This frame carries the digits and last gears of a prosthetic hand. Positions are (across, up) from the cross shaft's axis; depth is from the gear head's front face. 1,500 a year.

- Finger axle, 5 mm, at (12, 5.7): 1.35 kN at worst, on a stack 19.8 mm long.
- Thumb axle, 5 mm, at (−28, 0.7): 0.77 kN, stack 16.3 mm.
- Gear axle, 3 mm, at (−4.4, −14.3): 430 N at the rear end and 280 N at the front, hub 16.15 mm long. A 10 mm keeper disc at (−3.1, −15.8) lies flat on the front cheek, under this axle's head; its M2.5 screw is at (−1.5, −17.5), and the screw's head laps over the axle's and holds it in.
- All stacks start just over 2 mm in front of the head.
- Fixed to the head by four M2.5 countersunk screws at (±11.8, −22) and (±6.3, −3.3). A gear wheel turns 2.2 mm in front of the head.
- An 8 mm bearing stands 1.5 mm out of the head at the origin; a 6.1 mm pinion passes there.
- An electronics box hangs from M2.5 screws at (±13.6, −31.2); its top is at −36.

Each axle needs support at both ends, so the frame is a U, 20.5 mm wide. Sheet of 2 mm is enough: the more loaded cheek takes about 710 N from the finger axle, and 710/(5 × 2) = 71 MPa in the hole.

The thumb and gears fit the 16.5 mm between the cheeks. The finger stack needs 20 mm, so the front cheek is embossed 3.5 mm outward round that axle. The emboss also stiffens it.

The blank is laser-cut and pressed. A 2 mm inside bend is tight for 6061 in its T6 state, so it should be formed softer and aged afterwards. The axle holes are reamed through both cheeks after forming, which puts them in line. The screw holes for the box run into the bend, so they too are drilled after forming.

An 8.03 mm seat, 1.55 mm deep in the rear cheek, fits over the bearing and locates the frame. The screw heads lie 0.15 mm below the surface, clear of the wheel. Three 5 mm holes in the front cheek let a driver through; the fourth screw is reached past the edge. The rounded waist alone would leave that edge only 2.29 mm from the screw's axis, 0.11 mm in the way of the 4.8 mm countersink and 0.06 mm in the way of the head. So the edge is cut back to 2.5 mm from that axis, with the same 5 mm cutter as the three holes.

The part in build123d (millimetres):

```python
"""Frame."""

import functools
import math
from build123d import *

RUN, CLOSE = 0.05, 0.03  # play of a running and of a locating fit, on the diameter
FLOAT = 0.1  # end play of wheels and hubs
LEAD = 0.3  # lead-in chamfer
M2, M25, M3 = 2, 2.5, 3
CLEAR = {M2: 2.2, M25: 2.7, M3: 3.2}
SUNK_HEAD = {M2: 3.8, M25: 4.7}  # DIN 963
SUNK_RIM = {M2: 0.25, M25: 0.4}  # round land above the cone of a countersunk head
CROSS_Z = 90.5
NEEDLE_D = 8
BEARING_PROUD = 1.5  # the needle bearing stands out of the head and locates the frame
TOP_SCREW_X = 6.3
FRAME_SCREWS = ((-11.8, 68.5), (11.8, 68.5), (-TOP_SCREW_X, 87.2), (TOP_SCREW_X, 87.2))
FRAME_SCREW_SUNK = 0.15
FINGER_PIVOT, THUMB_PIVOT = Vector(12, 96.2), Vector(-28, 91.2)
SHEET, FRAME_BEND, FRAME_Z, FRAME_BACK, FRAME_FRONT = 2, 2, 55.5, -6.5, -27
EMBOSS_H, EMBOSS_TOP_R, EMBOSS_FOOT_R, EMBOSS_ROUND = 3.5, 13, 24.5, 5
FRAME_EDGE_X, FRAME_LOBE_R = 16.3, 4.7
CHEEK_TOP = ((FRAME_EDGE_X, 100.8, 4.6), (4, 100.8, 14), (-12.5, 93, 30))
WAIST_X = 8.7
FRONT_BASE_X, FRONT_WAIST, FRONT_KNEE_Z, REAR_KNEE_Z = (-15, WAIST_X), ((WAIST_X, 70, 25), (FRAME_EDGE_X, 81.5, 8)), 58.5, 61
ACCESS_D, BASE_HOLE, BASE_HOLE_D = 5, (-6.5, -15.5), 4
PINION_HOLE_D = 7
AXLE_D = 5
WHEEL_MODULE = 0.4
WHEEL_TEETH = 62
CROSS_TEETH = 13
SECTOR_MODULE = 0.7
PINION_TEETH = 13
SECTOR_TEETH = 61
GEAR_AXLE_D = 3
KEEPER_WAY = -48
KEEPER_OFFSET = 2
KEEPER_SCREW_OFFSET = 4.3
KEEPER_SEAT_D = 10.5
MODULE_Z = 26.5
EAR_X = 13.6
EAR_Y = 32.8


def polar(radius, angle):
    return Vector(radius * math.cos(math.radians(angle)), radius * math.sin(math.radians(angle)))


def bearing_of(way):
    return math.degrees(math.atan2(way.Y, way.X))


def meet(a, from_a, b, from_b):
    """The point at these distances from a and b, to the left of the way from a to b."""
    apart = (b - a).length
    return a + polar(from_a, bearing_of(b - a) + math.degrees(math.acos((from_a**2 + apart**2 - from_b**2) / (2 * from_a * apart))))


def eye(centre, radius):
    """A round end of an outline."""
    return (centre.X, centre.Y, radius, True)


def rounded(corners, closed=True):
    """Lines and arcs through corners (x, y, radius) and round eyes, anticlockwise."""
    spots = [Vector(c[0], c[1]) for c in corners]
    lobes = [c[2] if len(c) > 3 else 0 for c in corners]
    runs = []
    for k in range(len(corners) - (not closed)):
        n = (k + 1) % len(corners)
        way = spots[n] - spots[k]
        out = polar(1, bearing_of(way) - 90 + math.degrees(math.asin((lobes[k] - lobes[n]) / way.length)))
        runs.append([spots[k] + out * lobes[k], spots[n] + out * lobes[n]])
    ways, arcs = [bearing_of(b - a) for a, b in runs], {}
    for k in range(not closed, len(runs)):
        radius, turn = corners[k][2] if len(corners[k]) > 2 else 0, (ways[k] - ways[k - 1]) % 360
        if radius and not lobes[k]:
            back = radius * abs(math.tan(math.radians(turn / 2)))
            runs[k - 1][1], runs[k][0] = spots[k] - polar(back, ways[k - 1]), spots[k] + polar(back, ways[k])
        if radius:
            arcs[k] = Edge.make_tangent_arc(runs[k - 1][1], polar(1, ways[k - 1]), runs[k][0])
    return Wire([edge for k, run in enumerate(runs) for edge in (arcs.get(k), Edge.make_line(*run)) if edge])


def outline(*corners, origin=Vector()):
    return Face(rounded([(c[0] - origin.X, c[1] - origin.Y, *c[2:]) for c in corners]))


def section(*corners):
    """Half the section of a round piece, from corners (diameter, z) or (diameter, z, chamfer)."""
    spots, points = [Vector(c[0] / 2, 0, c[1]) for c in corners], []
    for k, (spot, corner) in enumerate(zip(spots, corners)):
        sides = (spots[k - 1], spots[(k + 1) % len(spots)])
        points += [spot + (side - spot).normalized() * corner[2] for side in sides] if len(corner) > 2 and corner[2] else [spot]
    return Face(Wire.make_polygon(points))


def sunk_mouth(size):
    """The countersink in which a DIN 963 head lies flush."""
    return SUNK_HEAD[size] + 2 * SUNK_RIM[size]


def sunk(size, depth, cutter=None):
    """A clearance hole for a countersunk screw whose head ends at z = 0; cutter: a countersink narrower than the mouth of the cone."""
    mouth = sunk_mouth(size)
    rim = [(cutter, LEAD), (cutter, (cutter - mouth) / 2)] if cutter else [(mouth + 2 * LEAD, LEAD)]
    return Solid.revolve(section((0, LEAD), *rim, (CLEAR[size], (CLEAR[size] - mouth) / 2), (CLEAR[size], -depth), (0, -depth)), 360, Axis.Z)


FRAME_W = FRAME_BACK - FRAME_FRONT
FRAME_SINK_D = SUNK_HEAD[M25] + FLOAT
CROSS_AXIS = Vector(0, CROSS_Z)
GEAR_AXIS = meet(FINGER_PIVOT, SECTOR_MODULE * (PINION_TEETH + SECTOR_TEETH) / 2, CROSS_AXIS, WHEEL_MODULE * (CROSS_TEETH + WHEEL_TEETH) / 2)
KEEPER_AT, KEEPER_SCREW_AT = GEAR_AXIS + polar(KEEPER_OFFSET, KEEPER_WAY), GEAR_AXIS + polar(KEEPER_SCREW_OFFSET, KEEPER_WAY)
FRAME_ORIGIN = Vector(0, FRAME_Z)


def cheek_outline(rear):
    left, right = (-FRAME_EDGE_X, FRAME_EDGE_X) if rear else FRONT_BASE_X
    waist, knee = ((), REAR_KNEE_Z) if rear else (FRONT_WAIST, FRONT_KNEE_Z)
    return outline((left, FRAME_Z), (right, FRAME_Z), *waist, *CHEEK_TOP, eye(THUMB_PIVOT, FRAME_LOBE_R), (left, knee, 4), origin=FRAME_ORIGIN)


def base_outline():
    """The base between the two bends, as (x, distance from the rear face)."""
    near, far = FRAME_BEND + SHEET, FRAME_W - FRAME_BEND - SHEET
    return outline((-FRAME_EDGE_X, near), (FRAME_EDGE_X, near), (FRONT_BASE_X[1], far), (FRONT_BASE_X[0], far))


def frame_room(inset, reach=80):
    """All that lies inside the frame's outer face (inset 0) or its inner face (inset SHEET)."""
    radius, face = FRAME_BEND + SHEET - inset, FRAME_W - inset
    slip = inset * math.tan(math.atan2(EMBOSS_H, EMBOSS_FOOT_R - EMBOSS_TOP_R) / 2)
    with BuildPart() as part:
        trough = outline((inset, inset, radius), (face, inset, radius), (face, reach), (inset, reach))
        extrude(Plane((reach / 2, 0, 0), x_dir=(0, 0, 1), z_dir=(-1, 0, 0)) * trough, 1.25 * reach, dir=(-1, 0, 0))
        dish = outline((0, face - 1), (EMBOSS_FOOT_R + 3, face - 1), (EMBOSS_FOOT_R + 3, face), (EMBOSS_FOOT_R - slip, face, EMBOSS_ROUND + inset),
                       (EMBOSS_TOP_R - slip, face + EMBOSS_H, EMBOSS_ROUND + SHEET - inset), (0, face + EMBOSS_H))
        centre = FINGER_PIVOT - FRAME_ORIGIN
        half = Pos(centre) * Rot(90, 0, 0) * dish
        revolve(half, Axis(centre, (0, 0, -1)), 180)
        for side in (half, half.mirror(Plane.YZ.offset(centre.X))):
            extrude(side, reach - centre.Y, dir=(0, 1, 0))
    return part.part


@functools.cache
def make_frame():
    """A U of sheet: y up from its base, which is 35 below the cross shaft's axis, z forward from its rear face. Heights such as CROSS_Z count from the wrist, 90.5 below that axis."""
    bend = FRAME_BEND + SHEET
    with BuildPart() as trim:
        extrude(Pos(0, 0, -1) * cheek_outline(True), bend + 1, dir=(0, 0, 1))
        extrude(Pos(0, 0, FRAME_W - bend) * cheek_outline(False), bend + EMBOSS_H + 1, dir=(0, 0, 1))
        extrude(Rot(90, 0, 0) * base_outline(), bend, dir=(0, 1, 0))
    on = lambda spot, z: Vector(*tuple(spot)[:2], z) - FRAME_ORIGIN
    with BuildPart() as part:
        add(frame_room(0))
        add(frame_room(SHEET), mode=Mode.SUBTRACT)
        add(trim.part, mode=Mode.INTERSECT)
        for spots, d in (((FINGER_PIVOT, THUMB_PIVOT), AXLE_D), ((GEAR_AXIS,), GEAR_AXLE_D)):
            with Locations([on(spot, 0) for spot in spots]):
                Hole(d / 2)
        # rear cheek
        for spots, d in (((CROSS_AXIS,), PINION_HOLE_D), ([(x, MODULE_Z + EAR_Y) for x in (-EAR_X, EAR_X)], M25)):
            with Locations([on(spot, 0) for spot in spots]):
                Hole(d / 2, bend)
        with Locations(on(CROSS_AXIS, 0)):
            Hole((NEEDLE_D + CLOSE) / 2, BEARING_PROUD + RUN)
        with Locations([on(spot, SHEET - FRAME_SCREW_SUNK) for spot in FRAME_SCREWS]):
            add(sunk(M25, SHEET, FRAME_SINK_D), mode=Mode.SUBTRACT)
        # front cheek: countersink and driver reach the screws through three holes, and the fourth past the edge, which the same cutter takes back by 0.21
        for spots, d in ((FRAME_SCREWS, ACCESS_D), ((KEEPER_SCREW_AT,), M25)):
            with Locations([on(spot, FRAME_W) for spot in spots]):
                Hole(d / 2, 2 * EMBOSS_H)
        with Locations(on(KEEPER_AT, FRAME_W)):
            Cylinder(KEEPER_SEAT_D / 2, EMBOSS_H, align=(Align.CENTER, Align.CENTER, Align.MIN), mode=Mode.SUBTRACT)
        with Locations(Pos(BASE_HOLE[0], 0, FRAME_BACK - BASE_HOLE[1]) * Rot(90, 0, 0)):
            Hole(BASE_HOLE_D / 2, bend)
    return part.part


result = make_frame()
```
